The hood of a mower weighs about 7 kg and has to stay in place, with its screw holes lined up, while all its M6 screws are out. Four rests fixed to the inner faces of the side walls do this, two on each side, so 2,400 are needed a year and each carries about 20 N. The hood comes off forward and upward at 45°. Under each of its edges hangs a rib, 6 mm thick and 23 mm deep, 0.4 mm from the wall. The rib can be notched to suit the rest, at most 10 mm deep at the notch's closed end. The screw holes are 6.6 mm, so the hood must settle within 0.3 mm.

The load is tiny, so position decides the shape. A plain peg would carry the hood, but a peg with enough play to drop onto easily wouldn't line up the holes.

I use a wedge that points along the hood's way off, at 45°. Its nose has a radius of 4 mm, and over 12 mm it widens to a radius of 7. The rib's notch finds the narrow nose first and is centred as the hood slides down. With a notch 0.2 mm larger all round, the hood settles inside the 0.3 mm that the screws allow. That leaves only 0.1 mm for errors in the rest's place, so a jig pinned in the wall's screw holes has to hold the rests while they are welded.

The rest is 6 mm thick, the same as the rib, so the rib bears on nearly its whole edge. It is laser-cut from S235, which can be welded straight to the wall. The weld runs only round the back of the wide end, for about 15 mm, where the rest stands clear of the rib. The rib passes 0.4 mm from the wall, so a bead beside the nose or the flanks would keep the hood from seating. The profile needs no machining, because the cut edge is the working face.

The part in FreeCAD (millimetres):

```python
"""Hood rest."""

import math
import FreeCAD as App
import Part
from FreeCAD import Vector

RIB_T = 6
REST_R = 4
REST_L = 12
REST_TAPER = 0.25


def polar(r, angle, about=Vector(0, 0, 0)):
    return about + Vector(r * math.cos(math.radians(angle)), r * math.sin(math.radians(angle)), 0)


def rest_wedge(length):
    """Its nose at the origin, pointing the way the hood comes off."""
    end = polar(length, -45)
    end_r = REST_R + REST_TAPER * length
    # outward directions of the two straight runs, tangent to both circles
    side = math.degrees(math.acos(-REST_TAPER))
    a, b = -45 + side, -45 - side

    p1, p2 = polar(REST_R, a), polar(REST_R, b)
    p3, p4 = polar(end_r, b, end), polar(end_r, a, end)
    edges = [
        Part.Arc(p1, polar(REST_R, 135), p2).toShape(),
        Part.LineSegment(p2, p3).toShape(),
        Part.Arc(p3, polar(end_r, -45, end), p4).toShape(),
        Part.LineSegment(p4, p1).toShape(),
    ]
    return Part.Face(Part.Wire(edges))


rest = rest_wedge(REST_L).extrude(Vector(0, 0, RIB_T))

result = rest
Part.show(result)
```
